At the tip of a drone's arm, six motor wires leave the arm tube and enter a machined fitting through two drilled holes. The holes' far edges are sharp, and the wires turn there toward a motor above and a motor below. The guide protects the insulation.

From the tube's end face, along its axis:

- Tube: 30 mm outside, 27 mm bore, in a seat of 30.1 mm diameter whose bottom lies 1 mm beyond the tube's end.
- From the seat's bottom, two 11 mm holes run on, centred 7 mm above and 7 mm below the axis.
- They break into an upright 25 mm bore, whose axis is 25 mm from the tube's end.
- Each hole carries three wires of 2.4 mm, side by side at a pitch of 2.6 mm.

Rotor vibration is constant. Make 80 a year.

The sharp edge is where each hole breaks into the upright bore, so the lining has to reach past it. I print a disc with two sleeves in PA12, which has no hard edges to cut insulation and needs no tool for 80 a year.

The disc is 29.4 mm across and 1 mm thick. It fills the gap between the tube and the seat's bottom, so the tube shuts the guide in and no fastener is needed.

The sleeves are 10.7 mm outside, a loose fit in the 11 mm holes, and end 13.5 mm from the tube. The bore's wall lies at 12.5 mm on the hole's centre line, so the sleeves stand 1 mm proud there. Toward the sides the wall curves away and the overlap shrinks to about 0.2 mm at the edge of the wire space.

Each 8.6 mm bore takes three wires, 7.6 mm wide together. Its entry and exit are chamfered.

CAD program (CadQuery, mm):

```python
"""Wire guide. Lines the tip fitting's two wire holes and stands proud of their edges in the upright bore.

The tube's end face is z = 0 and its axis is z; above and below in the arm lie along x."""

import cadquery as cq

LEAD_IN = 0.5
TUBE_D = 30
WIRE_HOLE_D, WIRE_HOLE_Z, GUIDE_T, GUIDE_L = 11, 7, 1, 12.5
PRINT_PLAY = 0.3

wire_holes = [(-WIRE_HOLE_Z, 0), (WIRE_HOLE_Z, 0)]

guide = (
    cq.Workplane("XY")
    .circle(TUBE_D / 2 - PRINT_PLAY)
    .extrude(GUIDE_T)
    .pushPoints(wire_holes)
    .circle((WIRE_HOLE_D - PRINT_PLAY) / 2)
    .extrude(GUIDE_T + GUIDE_L)
    .pushPoints(wire_holes)
    .circle((WIRE_HOLE_D - 2.4) / 2)
    .cutBlind(GUIDE_T + GUIDE_L)
)
guide = guide.faces("<Z").edges(cq.selectors.RadiusNthSelector(0)).chamfer(LEAD_IN)
guide = guide.faces(">Z").edges(cq.selectors.RadiusNthSelector(0)).chamfer(0.3)

result = guide
```
